This plate is the floor of the dry valve box inside a flooded underwater robot. At 30 m the water presses on it with 3 bar.

From the box's centre: the walls are welded on top and enclose 520 × 230 mm. The end walls are 8 mm thick and the side walls 5. An oil manifold seals against the underside with a gasket. Its raised pad, 290 × 90 mm with 6 mm corners, comes up through the floor. M6 screws from above hold it, at 30, 90 and 153 mm each way along the box, 54 mm either side of the centre line, and also at 153 mm on that line.

The box stands on four 25 mm posts with M8 threads, 304 mm out and 90 mm to each side. Their screws must be reachable from above. 60 a year.

As a solid panel between the walls, free to tilt at its edges, an 8 mm floor would see 0.64 × 0.3 × 230² / 8² ≈ 160 MPa. But the window takes 291 of the 520 mm out of its middle. The manifold is bolted on over a rubber gasket, so it loads the window's rim and hardly stiffens it. The 229 mm that remain would then see roughly 160 × 520 / 229 ≈ 360 MPa, and S355 yields at 355. The walls' grip on the edges eases this, but by how much is not worked out, so 8 mm would have no proven margin at 3 bar. The floor is therefore 10 mm thick, which brings the stress to about 360 × (8 / 10)² ≈ 230 MPa. S355 bears that, and it welds well to the walls.

The plate is laser-cut to 548 × 252 mm, 6 mm beyond the walls all round, so that the sealing weld can run outside. Two pairs of ears reach out to the posts with 9 mm holes. The post screws therefore stand outside the dry room and need no seals.

The window is 291 × 91 mm, half a millimetre clear of the pad on every side. Round it are fourteen 6.6 mm holes, drilled for the manifold's screws. They lie inside the gasket's area, so the gasket seals them too. Over the gasket, squeezed to 2.4 mm, the 14 mm pad stands 1.6 mm above the floor, so the valves rest on the pad alone. The manifold's designer is asked for M6 × 25 screws: past floor and gasket they reach 12.6 mm into its 14 mm threads, where 20 mm screws would grip only 7.6 mm of aluminium.

The part in build123d (millimetres):

```python
"""Box floor."""

from build123d import *

SIDES = (1, -1)  # left, right
PLATE = 5
CLEAR = {3: 3.4, 4: 4.5, 5: 5.5, 6: 6.6, 8: 9, 10: 11, 12: 13.5, 14: 15.5, 16: 17.5}  # clearance holes, ISO 273
BOX = (520, 230, 100)
BOX_FLOOR_T = 10  # bears 3 bar in spite of the manifold's window
BOX_END_T = 8
BOX_POSTS = [(i * 304, j * 90) for i in SIDES for j in SIDES]
POST_D = 25
MANIFOLD_PAD = (290, 90, 14)
MANIFOLD_SCREWS = [*[(i * x, j * 54) for i in SIDES for j in SIDES for x in (30, 90, 153)], *[(i * 153, 0) for i in SIDES]]


def round_the_pad(hole):
    """What the manifold's pad and screws pass through."""
    with BuildSketch() as openings:
        RectangleRounded(MANIFOLD_PAD[0] + 1, MANIFOLD_PAD[1] + 1, 6.5)
        with Locations(MANIFOLD_SCREWS):
            Circle(hole / 2)
    return openings.sketch


with BuildPart() as floor:
    with BuildSketch():
        RectangleRounded(BOX[0] + 2 * BOX_END_T + 12, BOX[1] + 2 * PLATE + 12, 6)
        with Locations([(0, y) for x, y in BOX_POSTS if x > 0]):  # ears
            SlotCenterToCenter(2 * BOX_POSTS[0][0], POST_D + 3)
        with Locations(BOX_POSTS):
            Circle(CLEAR[8] / 2, mode=Mode.SUBTRACT)
        add(round_the_pad(CLEAR[6]), mode=Mode.SUBTRACT)
    extrude(amount=BOX_FLOOR_T)

result = floor.part
```
